- Fixed seat on an instrument's deck for a removable precision head; 100 a year.
- Datum: right front corner of the seat, x to the rear, y to the left.
- Below: a flat aluminium deck, with M5 screws from underneath at x = 11 and 51, y = 32.5 and 64.5.
- Above: the head's plate, 60 x 75 mm, its underside 10 mm above the deck. M5 screws come down at (10.5, 13.5) and (41, 13.5).
- Two 4 mm dowels at (31, 34.5) and (31, 62.5) run through deck, seat and head. They must stay in the seat when the head is lifted off.
- Load: 150 N down at y = −3.5, 78 mm above the seat's top.
- The head must return to the same place and level after service. Indoor air, oily hands.

Repeat position matters more here than strength. The 150 N load falls only 3.5 mm outside the edge, so it hardly tips the plate.

C45 gives hard-wearing threads for a head that comes off in service. The full 10 mm height is tapped M5, two diameters, and the same kind of hole serves screws from below and above.

The plate is milled from both sides with 0.1 mm left on, then ground parallel, so that the head sits level. The dowel holes are 0.01 mm under the pins' size. The pins are pressed in here and stay, while the neighbours slip over them.

The outline is 80 x 75 mm: the head plate's width, and longer than it toward the rear. Oil is enough protection indoors and does not alter the ground faces.

The part in FreeCAD (millimetres):

```python
"""Sub-base."""

import FreeCAD as App
import Part
from FreeCAD import Vector

Z = Vector(0, 0, 1)
SIDES = (-1, 1)


def corners(a, b, x=0, y=0):
    """The four corners of a rectangle a by b about (x, y)."""
    return [(x + i * a / 2, y + j * b / 2) for i in SIDES for j in SIDES]


LEAD_IN = 0.3
PIN_FIT = 0.01
BASE_AT = Vector(16, 43.5, 0)
BASE_W = 75
BASE_T = 10
SUB_BASE_L = 80
BLOCK_AT = Vector(19, 70, 2 * BASE_T)
BLOCK_DOWELS = [(28, 8), (28, 36)]
BASE_BOLT, BASE_SUNK = (10.5, 13.5), (41, 13.5)
BASE_SCREWS = corners(40, 32, 31, 48.5)  # from under the deck


def lift(points, z):
    return [Vector(x, y, z) for x, y in points]


def holes(shape, points, way, d, depth, lead=0):
    for p in points:
        shape = shape.cut(Part.makeCylinder(d / 2, depth, p, way))
        if lead:
            shape = shape.cut(Part.makeCone(d / 2 + lead, d / 2, lead, p, way))
    return shape


def shifted(points, by):
    return [(x + by.x, y + by.y) for x, y in points]


PLATE_DOWELS = shifted(BLOCK_DOWELS, BLOCK_AT - BASE_AT)


def make_sub_base():
    base = Part.makeBox(SUB_BASE_L, BASE_W, BASE_T)
    base = holes(base, lift([*BASE_SCREWS, BASE_BOLT, BASE_SUNK], BASE_T), -Z, 5, BASE_T)
    base = holes(base, lift(PLATE_DOWELS, BASE_T), -Z, 4 - PIN_FIT, BASE_T, LEAD_IN)
    return base


result = make_sub_base()
Part.show(result)
```
